Design the front bumper of a round indoor robot. It slides 12 mm to the rear when it touches a shin, and trips a switch that isn't part of this job. Take the floor and the robot's upright axis as datum, with the bumper at rest.

It moves on two screws along y, at x ±155, 56 up. Their 6 mm shoulders end at y 166, followed by 9.5 mm with an M5 thread. A spring on each pushes forward with 6 N.

Above it the robot's skin, radius 249 and 3 thick, ends at 70; behind y 0 it reaches down to 35. No gap there may take a finger. The chassis plate, from 70 to 76 up, has a straight edge at x ±239 beside each wheel. Tyres reach x ±215 and their hubs ±229. A rubber strip 17 x 3 runs round the robot at 56.

The robot weighs 57 kg and creeps at 0.2 m/s. Someone may also kick one end sideways with 50 N. Keep 25 mm off the floor. Yearly need: 1,500.

A half hoop of the skin's own radius, set 14 mm ahead of it, still stands 2 mm proud after its 12 mm stroke. It's moulded in ABS, 3 mm thick, with a groove for the strip, and its lower edge is 35 mm off the floor.

The gap above opens and closes with the stroke. A crescent ledge fills it: at rest its inner edge still lies 2 mm under the skin, and its top, which falls outward, slides 1 to 2.3 mm below.

An open hoop is limp at its ends. A rib runs round the inside, 16 mm deep in the middle and fading out toward the ends, where the wheels need the room. A fin at each end, 44 mm long, runs 0.5 mm from the chassis plate's edge, so a sideways kick goes into the plate.

Each end of the hoop stands 14.4 mm ahead of the rear skin at rest and 2.4 mm after the stroke. Left open, that gap would take a finger and pinch it, with the hub turning behind. So a guard 2 mm thick hangs under each fin, from 67 down to 37 mm, and at rest laps 8 mm behind the rear skin. It runs forward into the hoop's wall, so the mould still opens straight along y, and lies far enough in to leave 3 mm of steel between guard and wall at the hoop's end. Further in, that steel thins to a sharp edge, a weak spot of the mould. Where the two meet, the ABS is up to 6 mm thick, and a slight sink may show above and below the strip.

Outside the guard a groove 8 mm deep is left, which would still close on a fingertip. Soft open-cell foam fills it, 14 mm long, 7 thick and 30 high, glued to the hoop's end. The stroke squeezes it to 2.4 mm.

M5 threads cut in ABS would wear, so two 13 mm bosses are cored to 7.2 mm for self-tapping brass inserts.

CAD program (FreeCAD, mm):

```python
"""Bumper, drawn round the hoop's own axis, which at rest stands 14 mm ahead of the robot's; z = 0 is the floor."""

import math
import FreeCAD as App
import Part
from FreeCAD import Vector

WALL = 3
DRAFT = 1
SEAM = 0.2
PIN_DRAFT = -0.6
CORNER_R, ROOT_R = WALL / 2, WALL / 4  # inside corners between walls, and at the root of a rib
SHUT_DRAFT = 3.5  # of an edge along which the mould shuts on itself
DRUM_R, SKIRT_Z, CREASE_Z = 249, 35, 252
SEAM_R, SEAM_Z = 233.5, 354
STRIP_Z = 56
STRIP_H = 17
STRIP_SINK = 2
CROWN_Z = 980
BASE_FLAT = 239
BUMPER_TOP = 69
BUMPER_X = 155
BUMPER_SEAT = 166
BUMPER_RIB = 16
BUMPER_PROUD, BUMPER_LEDGE_R, BUMPER_LEDGE_T = 14, 247, 2.4  # it stands ahead of the shell by more than its travel; a ledge closes the gap
FIN_X, FIN_T, FIN_TAIL, FIN_NOSE, FIN_LOW, FIN_HIGH = BASE_FLAT + 0.5, 3, 24, 20, 66.5, 86  # a fin on each end runs between base plate and shells
FIN_SHELF_X, FIN_SHELF_L = 236, 80
GUARD_X, GUARD_T, GUARD_TAIL, GUARD_NOSE, GUARD_LOW, GUARD_HIGH = 240, 3.5, 22, 70, 36, 68.2  # a guard under each fin shuts the gap behind the hoop's end; foam fills the groove outside it
INSERT_PILOT = 7.2
INSERT_BOSS = 13
SIDES = (-1, 1)


def tan(degrees):
    return math.tan(math.radians(degrees))


def turned(outline):
    """A body of revolution about z, from (radius, height) corners, which a third size rounds; its seam lies at +x."""
    points = [Vector(corner[0], 0, corner[1]) for corner in outline]
    corners = []  # the points where each corner begins and ends, with the middle of its arc between them
    for i, corner in enumerate(outline):
        p = points[i]
        if len(corner) == 2:
            corners.append([p])
            continue
        r = corner[2]
        a = (points[i - 1] - p).normalize()
        b = (points[(i + 1) % len(points)] - p).normalize()
        half = a.getAngle(b) / 2
        reach = r / math.tan(half)
        middle = p + (a + b).normalize() * (r / math.sin(half) - r)
        corners.append([p + a * reach, middle, p + b * reach])
    edges = []
    for i, corner in enumerate(corners):
        edges.append(Part.LineSegment(corners[i - 1][-1], corner[0]).toShape())
        if len(corner) == 3:
            edges.append(Part.Arc(*corner).toShape())
    return Part.Face(Part.Wire(edges)).revolve(Vector(0, 0, 0), Vector(0, 0, 1), 360)


def rounded(w, low, high, r, x, y, grow=0):
    """An upright rounded rectangle between two heights, grown all round."""
    left, right = x - w / 2 + r, x + w / 2 - r
    arcs = []
    for cx, cz, start in ((right, high - r, 0), (left, high - r, 90), (left, low + r, 180), (right, low + r, 270)):
        angles = [math.radians(start + turn) for turn in (0, 45, 90)]
        arcs.append([Vector(cx + (r + grow) * math.cos(a), y, cz + (r + grow) * math.sin(a)) for a in angles])
    edges = []
    for arc, following in zip(arcs, arcs[1:] + arcs[:1]):
        edges.append(Part.Arc(*arc).toShape())
        edges.append(Part.LineSegment(arc[-1], following[0]).toShape())
    return Part.Wire(edges)


def prism(w, low, high, r, x, y0, y1, taper=DRAFT):
    """An upright rounded rectangle drawn from y0, where it has its size, to y1, toward which it narrows."""
    start = rounded(w, low, high, r, x, y0)
    end = rounded(w, low, high, r, x, y1, -abs(y1 - y0) * tan(taper))
    return Part.makeLoft([start, end], True, True)


def peg(x, z, y0, y1, d, taper=DRAFT):
    """A drafted round along y: d across at y0, wider toward y1."""
    length = abs(y1 - y0)
    return Part.makeCone(d / 2, d / 2 + length * tan(taper), length, Vector(x, y0, z), Vector(0, y1 - y0, 0))


def drum(inset=0):
    """The base: a drum with a groove for the strip and a conical shoulder, inset from the skin."""
    r, low, high = DRUM_R - inset, STRIP_Z - STRIP_H / 2 - inset, STRIP_Z + STRIP_H / 2 + inset
    foot = [(r - 2, -20), (r - 2, SKIRT_Z - 1), (r, SKIRT_Z + 5), (r, low - 0.6), (r - STRIP_SINK, low - 0.1), (r - STRIP_SINK, high + 0.1), (r, high + 0.6)]
    top = SEAM_Z + 60
    neck = [(SEAM_R - inset, SEAM_Z), (SEAM_R - inset, top)]
    return turned([(0, -20), *foot, (r, CREASE_Z), *neck, (0, top)])


def bumper_ledge(rise=0):
    """A crescent that slides under the edge of the shell, and falls outward."""
    inner, outer, low = BUMPER_LEDGE_R - BUMPER_PROUD - 1, DRUM_R + 1, BUMPER_TOP - 1.4
    wall, root = DRUM_R - STRIP_SINK - WALL, low - BUMPER_LEDGE_T + 0.2
    ledge = turned([(inner, BUMPER_TOP - BUMPER_LEDGE_T), (wall, root, CORNER_R), (wall, root - 2), (outer - WALL - 1, root - 2), (outer - WALL - 1, low + rise + 0.3), (inner, BUMPER_TOP + rise)])
    return ledge.cut(Part.makeCylinder(BUMPER_LEDGE_R, CROWN_Z, Vector(0, -BUMPER_PROUD, 0)))


def fin_shelves():
    """The shelf inside each end of the hoop, on which its fin stands; both fall toward the front, for draft."""
    r = DRUM_R - WALL / 2
    a, b, c = [Vector(math.sqrt(r**2 - y**2), y, -WALL) for y in (0, FIN_SHELF_L / 2, FIN_SHELF_L)]
    d = Vector(FIN_SHELF_X - FIN_SHELF_L * tan(SHUT_DRAFT), FIN_SHELF_L, -WALL)
    e = Vector(FIN_SHELF_X, 0, -WALL)
    outline = Part.Wire([
        Part.Arc(a, b, c).toShape(),
        Part.LineSegment(c, d).toShape(),
        Part.LineSegment(d, e).toShape(),
        Part.LineSegment(e, a).toShape(),
    ])
    shelf = Part.Face(outline).extrude(Vector(0, 0, WALL))
    place = App.Placement(Vector(0, -2, BUMPER_TOP), App.Rotation(Vector(1, 0, 0), PIN_DRAFT))
    return [s.transformed(place.toMatrix()) for s in (shelf, shelf.mirror(Vector(0, 0, 0), Vector(1, 0, 0)))]


seat, inside = BUMPER_SEAT - BUMPER_PROUD, DRUM_R - STRIP_SINK - WALL
flank = lambda s: [(inside + 1, STRIP_Z + s * 3), (inside, STRIP_Z + s * 3), (inside, STRIP_Z + s * 1.15, ROOT_R), (inside - BUMPER_RIB, STRIP_Z + s * 0.6)]
rib = turned(flank(1) + flank(-1)[::-1])

bumper = drum().cut(drum(WALL))
bumper = bumper.fuse(bumper_ledge(1)).removeSplitter()
bumper = bumper.fuse(rib.cut(Part.makeCylinder(inside, CROWN_Z, Vector(0, -BUMPER_RIB, 0)))).removeSplitter()  # a crescent from end to end, which leaves room for the wheels
bumper = bumper.common(turned([(0, SKIRT_Z), (DRUM_R - 6, SKIRT_Z), (DRUM_R + 1, SKIRT_Z + 0.7), (DRUM_R + 1, BUMPER_TOP - 1.4), (BUMPER_LEDGE_R - BUMPER_PROUD - 1, BUMPER_TOP), (0, BUMPER_TOP)]))
bumper = bumper.multiFuse(fin_shelves()).removeSplitter()
bumper = bumper.common(Part.makeBox(2 * DRUM_R + 20, DRUM_R + 10, 200, Vector(-DRUM_R - 10, SEAM, -50)))

fins = [prism(FIN_T, FIN_LOW, FIN_HIGH, 0.5, s * (FIN_X + FIN_T / 2), SEAM, y, -PIN_DRAFT) for s in SIDES for y in (-FIN_TAIL, FIN_NOSE)]
bumper = bumper.multiFuse(fins).removeSplitter()
guards = [prism(GUARD_T, GUARD_LOW, GUARD_HIGH, CORNER_R, s * GUARD_X, GUARD_NOSE, -GUARD_TAIL, -PIN_DRAFT).common(drum(WALL - 0.5)) for s in SIDES]  # from the wall to the rear, thinning to 1.6, so that the core draws off
bumper = bumper.multiFuse(guards).removeSplitter()
bosses = [peg(s * BUMPER_X, STRIP_Z, seat, 200, INSERT_BOSS).common(drum(1.5)) for s in SIDES]
bumper = bumper.multiFuse(bosses).removeSplitter()
for s in SIDES:
    bumper = bumper.cut(peg(s * BUMPER_X, STRIP_Z, seat - 1, 200, INSERT_PILOT, PIN_DRAFT).common(drum(WALL)))  # the inserts cut their thread here

result = bumper.removeSplitter()
Part.show(result)
```
